We need a stub that carries a swinging crank on the foot of a palletizing robot's lower arm. Take the arm's hub face as datum. The hub is cast iron with a 70 mm bore, 40 mm deep. On the other side, the inner ring of a cylindrical roller bearing (90 mm bore, 24 mm wide) sits from 20 to 44 mm off the face. A 110 mm lip seal runs between 6.5 and 19.5 mm. The crank's hub leaves room up to 50 mm from the face. The bearing floats endways, so the load is radial: about 13 kN held, and 55 kN for moments at peak torque. The crank swings through 116° relative to the arm, at up to 240°/s when both move. Grease inside, brick dust outside. We build 300 a year.

The load sits in the middle of the bearing, 32 mm from the hub face. At 55 kN that bends the stub with 1,760 N m. The weakest section is the 70 mm plug: 1,760 N m over 33.7 cm³ is 52 MPa, so strength is easy. What matters is hard-wearing, true seats for seal and ring. I turn it from quenched and tempered 42CrMo4 bar, harden the collar by induction to 55 HRC where the lip runs, and grind it where bearing and seal sit. The bar alone has about 30 HRC, and brick dust under the lip would soon cut a groove in that.

Three diameters do the work. The plug is 70.09 mm and 38 mm long, a press fit that ends 2 mm short of the bore's floor. A collar of 109.96 mm, 20 mm long, bears on the hub face, squares the stub and is the seal's running surface. Its far side is the shoulder for the inner ring. The 90.02 mm journal takes the ring with a light press and ends flush with it. No nut is needed, because the bearing carries no thrust. Chamfers of 1.5 and 2 mm lead ring and plug in.

The part in FreeCAD (millimetres):

```python
"""Foot shaft. z = 0 is the arm's hub face; the plug points to +z, and seal and ring sit on the -z side."""

import FreeCAD as App
import Part
from FreeCAD import Vector

PLAY = 0.04
TIGHT = 0.09
K6 = 0.02
FOOT_BEARING_BORE = 90
FOOT_BEARING_WIDTH = 24
FOOT_SHANK = 110
LOWER_HUB_IN = -110
FOOT_SEAT_D = 70
FOOT_SEAT_DEPTH = 40
CRANK_IN = -115
CONE_SUNK = 15  # from the face of the crank's hub to the bearing's inner ring


def chamfered(profile):
    """A lathe profile of (diameter, z) or (diameter, z, chamfer) as plain corners in the XZ plane."""
    points, out = [Vector(p[0] / 2, 0, p[1]) for p in profile], []
    for k, (here, corner) in enumerate(zip(points, profile)):
        near = (points[k - 1], points[(k + 1) % len(points)])
        out += [here + (other - here).normalize() * corner[2] for other in near] if len(corner) > 2 else [here]
    return out


def turned(profile):
    points = chamfered(profile)
    half_section = Part.Face(Part.makePolygon(points + [points[0]]))
    return half_section.revolve(Vector(0, 0, 0), Vector(0, 0, 1), 360)


FOOT_SHOULDER = CRANK_IN - CONE_SUNK - LOWER_HUB_IN
FOOT_SHAFT = [
    (0, FOOT_SHOULDER - FOOT_BEARING_WIDTH),
    (FOOT_BEARING_BORE + K6, FOOT_SHOULDER - FOOT_BEARING_WIDTH, 1.5),
    (FOOT_BEARING_BORE + K6, FOOT_SHOULDER),
    (FOOT_SHANK - PLAY, FOOT_SHOULDER, 1),
    (FOOT_SHANK - PLAY, 0),
    (FOOT_SEAT_D + TIGHT, 0),
    (FOOT_SEAT_D + TIGHT, FOOT_SEAT_DEPTH - 2, 2),
    (0, FOOT_SEAT_DEPTH - 2),
]

result = turned(FOOT_SHAFT)
Part.show(result)
```
